A small servo inside a robot's forearm drives the wrist by a belt, and must slide to tension it. You design the carriage.

Datum: the inner face of the forearm's cheek plate, on the wrist axis; x toward the elbow, z outward; mm. The carriage lies against this face, in a window from x = 102 to 234 and 89 high. The cheek is 9.5 thick, with 5.5 mm slots for M5 screws, 6 longer than wide, centred at (112, ±36) and (168, ±36). It also has an opening from x = 112 to 194, 48 high.

The servo comes from inside at x = 140: 60 frame, pilot 50, M5 on a 70 circle at 45°, shaft outward. A fixed M4 jack screw at z = 14.9, beyond x = 200, pulls toward the elbow. Allow 250 N of belt pull.

24 a year.

The carriage needs a flat face, a true seat for the servo and something for the jack to pull. One piece of 6061, milled from plate with the motor side first, gives all three without a joint.

The plate is 84 mm square and 6 mm thick, with 2.5 mm free above and below in its window. A 50 mm bore centres the servo, and four M5 threads hold it. Four more at (±28, ±36) from the shaft take the clamping screws through the cheek's slots. At 36 mm they lie outside the servo's 60 mm frame.

A lug, 16 mm wide and 8 mm thick, stands out through the cheek's opening, with an M4 thread 14.9 mm up. A pull of 250 N bends it with 250 × 14.9 / (16 × 8² / 6) = 22 MPa. Toward the elbow the slots end its travel after 3 mm, 3 mm short of the opening's end; toward the wrist the window ends it after 2 mm.

The part in CadQuery (millimetres):

```python
"""Motor slide. z = 0 is the forearm's middle; the cheek's inner face, the brief's datum, is at z = SIDE_W."""

import cadquery as cq

LEAD = 0.5  # lead-in chamfer
BEND_CENTRES = 140
TUBE_W = 114.3
SLIDE_FROM = 104
SLIDE_L = 84
SLIDE_T = 6
SLIDE_SCREWS = (28, 36)
JACK_W = 72
JACK_TOP = 77
BEND_SERVO = dict(pcd=70, pilot=50)
SIDE_W = TUBE_W / 2

end = SLIDE_FROM + SLIDE_L

# plate, with the servo's pilot bore led in from below
slide = (
    cq.Workplane("XY", origin=(SLIDE_FROM + SLIDE_L / 2, 0, SIDE_W - SLIDE_T))
    .box(SLIDE_L, SLIDE_L, SLIDE_T, centered=(True, True, False))
    .edges("|Z")
    .fillet(6)
    .copyWorkplane(cq.Workplane("XY", origin=(BEND_CENTRES, 0, SIDE_W)))
    .hole(BEND_SERVO["pilot"], SLIDE_T)
    .faces("<Z")
    .edges(cq.selectors.RadiusNthSelector(-1))
    .chamfer(LEAD)
)

# servo screws and slide screws
slide = (
    slide.copyWorkplane(cq.Workplane("XY", origin=(BEND_CENTRES, 0, SIDE_W)))
    .polarArray(BEND_SERVO["pcd"] / 2, 45, 360, 4)
    .hole(5, SLIDE_T)
    .copyWorkplane(cq.Workplane("XY", origin=(BEND_CENTRES, 0, SIDE_W)))
    .rarray(2 * SLIDE_SCREWS[0], 2 * SLIDE_SCREWS[1], 2, 2)
    .hole(5, SLIDE_T)
)

# jack lug and its screw hole
lug = cq.Workplane("XY", origin=(end - 4, 0, SIDE_W)).box(
    8, 16, JACK_TOP - SIDE_W, centered=(True, True, False)
)
jack_hole = cq.Workplane("YZ", origin=(end, 0, JACK_W)).circle(4 / 2).extrude(-8)

result = slide.union(lug).cut(jack_hole)
```
